- Carries the upper bearings of two gear shafts in a snake arm's joint.
- Datum: the joint's axis and the plate's underside, z = 0. Positions are radius and angle.
- Two lined bushes, 4.5 mm outside and 3 mm long: layshaft at 18.8 mm, 226.2°; motor pinion at 18 mm, 270°. Side loads are up to 300 and 200 N. Their centres must hold a 13.75 mm gear mesh.
- Two standoffs with 4 mm locating pilots, 2 mm long, at 26 mm, 173° and 298°; M2.5 screws from above.
- Two plain M2.5 standoffs at 16.5 mm, 172°, and 24.3 mm, 319°.
- Keep clear: a universal joint and cables inside 12 mm radius; looped cables from 335° round to 150°; a rotating shell beyond 30 mm radius; the opposite half of the joint above z = 8.
- Light, indoors, 32 a year.

All the bearings and supports lie on one side of the axis, so the plate is an arc, not a disc. A band from 13.5 to 22.5 mm radius carries the bushes, and two ears reach out to 29 mm for the standoffs. That leaves the middle and the far side open for the joint and the cables.

The outline is laser cut from 7075-T6 sheet, with no tooling to pay for. A laser edge is not accurate enough for a gear mesh, and a reamer follows the hole it finds. So the laser leaves out the two bush holes and the two 4 mm pilot holes: they are drilled in place in one clamping, then reamed. The pilots then fix the plate's position, while the other two standoffs get 2.7 mm clearance holes and only support it.

The sheet is 2.5 mm thick. That is more than the pilots' 2 mm length, so the screws clamp the plate and not the pilot ends. The worst bush presses on it with 300 / (4.5 × 2.5) = 27 MPa.

The part in build123d (millimetres):

```python
"""Upper gear plate."""

import math
from typing import NamedTuple
from build123d import *

class Teeth(NamedTuple):
    module: float
    count: int
    shift: float = 0

    @property
    def pitch_r(self):
        return self.module * self.count / 2

    @property
    def tip_r(self):
        return self.pitch_r + self.module * (self.shift + 1)

    @property
    def root_r(self):
        return self.pitch_r + self.module * (self.shift - 1.25)


POST_CIRCLE_R = 26
MOTOR_OFFSET = 18
SHORT_STANDOFF_AT = (173, 298)
LONG_STANDOFFS = ((16.5, 172), (24.3, 319))  # radius, angle
PINION = Teeth(0.5, 14, 0.4)
WHEEL = Teeth(0.5, 41, -0.4)
LAYSHAFT_R = 18.8
TOP_BUSH = (3, 4.5, 3)
UPPER_PLATE_T = 2.5
PLATE_R = 29
PLATE_CORNER_R = 2.5
UPPER_PLATE_BAND = (13.5, 22.5)
UPPER_PLATE_EARS = ((160, 183), (288, 329))
PLATE_HOLE_D = 2.7
PILOT_D = 4


def polar(radius, angle):
    return (radius * math.cos(math.radians(angle)), radius * math.sin(math.radians(angle)))


def corner_angle(a, b, opposite):
    return math.degrees(math.acos((a * a + b * b - opposite * opposite) / (2 * a * b)))


LAYSHAFT_AT = 270 - corner_angle(MOTOR_OFFSET, LAYSHAFT_R, PINION.pitch_r + WHEEL.pitch_r)
MOTOR_XY = (0, -MOTOR_OFFSET)
LAYSHAFT_XY = polar(LAYSHAFT_R, LAYSHAFT_AT)
SHORT_STANDOFF_XY = [polar(POST_CIRCLE_R, at) for at in SHORT_STANDOFF_AT]
LONG_STANDOFF_XY = [polar(*place) for place in LONG_STANDOFFS]


def corners(sketch):
    """The vertices at which an outline kinks."""
    ends = [(edge @ end, edge % end) for edge in sketch.edges() for end in (0, 1)]

    def kinks(vertex):
        first, second = [tangent for place, tangent in ends if (place - Vector(vertex)).length < 1e-4]
        return abs(first.dot(second)) < 0.999

    return [vertex for vertex in sketch.vertices() if kinks(vertex)]


def upper_plate_sketch():
    (first, _), (_, last) = UPPER_PLATE_EARS
    inner, outer = UPPER_PLATE_BAND
    with BuildSketch() as plate:
        for radius, (start, end) in ((outer, (first, last)), *[(PLATE_R, ear) for ear in UPPER_PLATE_EARS]):
            with BuildLine():
                arc = CenterArc((0, 0), radius, start, end - start)
                Polyline(arc @ 1, (0, 0), arc @ 0)
            make_face()
        Circle(inner, mode=Mode.SUBTRACT)
        fillet(corners(plate), PLATE_CORNER_R)
    return plate.sketch


UPPER_PLATE_DRILLED = [(PLATE_HOLE_D, LONG_STANDOFF_XY)]
UPPER_PLATE_REAMED = [(PILOT_D, SHORT_STANDOFF_XY), (TOP_BUSH[1], [LAYSHAFT_XY, MOTOR_XY])]
outline = upper_plate_sketch()
thickness = UPPER_PLATE_T
holes = UPPER_PLATE_DRILLED + UPPER_PLATE_REAMED

with BuildPart() as plate:
    extrude(outline, amount=thickness, dir=(0, 0, 1))
    for diameter, places in holes:
        with Locations(*places):
            Hole(diameter / 2)

result = plate.part
```
